- A loose coupling hub, packed with a servo motor for the customer's gear train.
- It slides on the customer's splined shaft. The hub's side of that spline is fixed: 27 teeth, 42.5 mm inside, 47 mm at the root; each gap 3.5° wide at the root and 10.3° at the inside, with straight flanks.
- Torque: at least the motor's peak, 21.6 N m, in both directions.
- Room on the shaft: 95 mm diameter, 18 mm long.
- Oiled surroundings; the teeth must resist wear from sliding.
- 5,000 a year.

Sliding under load calls for a steel that can be hardened. C45 hollow bar is turned, broached, then hardened to 30 HRC and oiled.

The hub is 16 mm long, with a flange 86 mm across and 5 mm thick and a boss of 69 mm. A shallow cove runs round the flange beside the boss.

The teeth need not run the full length. A 50 mm relief inside parts them into two lands, 3 mm and 2.4 mm long, one near each end. The hub is still guided at both ends, and the broach cuts only 5.4 mm of steel. The load allows it: 21.6 N m at a radius of 22.4 mm is 964 N, on 27 × 2.25 × 5.4 mm of flank, or about 3 MPa.

A recess of 52 mm, 0.6 mm deep, sets the teeth back from the boss's end face.

The model, in CadQuery:

```python
"""Splined hub."""

import math
import cadquery as cq

LEAD_IN = 0.5
HUB_D, HUB_FLANGE_T, HUB_BOSS_D, HUB_H = 86, 5, 69, 16
HUB_RECESS_D, HUB_RECESS_DEPTH = 52, 0.6
HUB_COVE_R, HUB_COVE_DEPTH = 4, 0.9
SPLINE_TEETH, SPLINE_TIP_D, SPLINE_ROOT_D = 27, 42.5, 47
SPLINE_TIP_ARC, SPLINE_ROOT_ARC = 3, 3.5
SPLINE_LAND, SPLINE_RELIEF_D = 3, 50


def polar(radius, angle):
    return radius * math.cos(math.radians(angle)), radius * math.sin(math.radians(angle))


HUB_OUTSIDE_LINE = [(HUB_BOSS_D / 2 - LEAD_IN, HUB_H), (HUB_BOSS_D / 2, HUB_H - LEAD_IN), (HUB_BOSS_D / 2, HUB_FLANGE_T),
                    (HUB_D / 2 - 1, HUB_FLANGE_T), (HUB_D / 2, HUB_FLANGE_T - 1), (HUB_D / 2, 0)]
HUB_BORE_LINE = [(HUB_RECESS_D / 2 + HUB_RECESS_DEPTH, HUB_H), (HUB_RECESS_D / 2, HUB_H - HUB_RECESS_DEPTH),
                 (SPLINE_TIP_D / 2, HUB_H - HUB_RECESS_DEPTH), (SPLINE_TIP_D / 2, 0)]
HUB_COVE_AT = HUB_BOSS_D / 2 + HUB_COVE_R + 0.3


def spline_outline():
    step = 360 / SPLINE_TEETH
    gap = ((SPLINE_TIP_D, SPLINE_TIP_ARC - step), (SPLINE_ROOT_D, -SPLINE_ROOT_ARC), (SPLINE_ROOT_D, SPLINE_ROOT_ARC), (SPLINE_TIP_D, step - SPLINE_TIP_ARC))
    return [polar(d / 2, k * step + arc / 2) for k in range(SPLINE_TEETH) for d, arc in gap]


hub = (
    cq.Workplane("XZ")
    .polyline([*HUB_OUTSIDE_LINE, *HUB_BORE_LINE[::-1]])
    .close()
    .revolve(360, (0, 0, 0), (0, 1, 0))
)

# a relief parts the teeth into two lands
relief = (
    cq.Workplane("XY")
    .workplane(offset=SPLINE_LAND)
    .circle(SPLINE_RELIEF_D / 2)
    .extrude(HUB_H - 2 * SPLINE_LAND)
)
cove = (
    cq.Workplane("XZ")
    .moveTo(HUB_COVE_AT, HUB_FLANGE_T - HUB_COVE_DEPTH + HUB_COVE_R)
    .circle(HUB_COVE_R)
    .revolve(360, (0, 0, 0), (0, 1, 0))
)
spline = cq.Workplane("XY").polyline(spline_outline()).close().extrude(HUB_H)

result = hub.cut(relief).cut(cove).cut(spline)
```
